- Seals a small plastic socket to a milled flat on a motor housing, against water jets.
- Datum: the middle of the window in the housing, x across, y along, in mm.
- Window: 9 x 7.4, corner radius 1.7.
- Socket underside: 17 x 20, corner radius 1.5, centred on the window. Under one of the two sockets the flat is cut away where x is over 2.9 and y over 5.
- Two round feet on the socket, 3.6 across and 1.2 high, at (-1.5, 6.2) and (1.5, -6.2), stop on the housing. An M2 screw passes through each.
- The screw heads lie under the socket's own sealed cap, so water can't arrive through the screw holes.
- Warm housing, some oil mist.
- Each motor has two such sockets: 20,000 gaskets a year.

The feet fix the fitted thickness at 1.2 mm. Sheet of 1.5 mm is then squeezed by 20 %, enough to seal without a control on screw torque. Nitrile stands the oil, and a flat shape in this number comes off a steel-rule die.

The outline follows the socket's underside. The feet need 3.8 mm openings, and as separate holes these would leave only 0.6 mm of rubber beside the window, less than half the sheet's thickness. I run them into the window instead, as two slots, which makes one opening and one sealing ring. That is allowed because the screws are dry from above. The ring is 1.9 mm wide at its narrowest, beyond each foot, and 4 mm beside the window. Where the flat's corner is cut away, only 1.3 mm of it bears, between cut and window.

The part in build123d (millimetres):

```python
"""Signal gasket."""

from build123d import *

SIGNAL_BASE = (17, 20)
SIGNAL_WINDOW = (9, 7.4)
SIGNAL_SCREWS = [(-1.5, 6.2), (1.5, -6.2)]  # under the cap or plug, which seals on the rim
SOCKET_GASKET_T = 1.5
FOOT_ROOM = 3.8
WINDOW_R = 1.7

with BuildPart() as gasket:
    with BuildSketch():
        RectangleRounded(*SIGNAL_BASE, 1.5)
        RectangleRounded(*SIGNAL_WINDOW, WINDOW_R, mode=Mode.SUBTRACT)
        for x, y in SIGNAL_SCREWS:
            with Locations((x, y / 2)):
                SlotCenterToCenter(abs(y), FOOT_ROOM, rotation=90, mode=Mode.SUBTRACT)
    extrude(amount=SOCKET_GASKET_T)

result = gasket.part
```
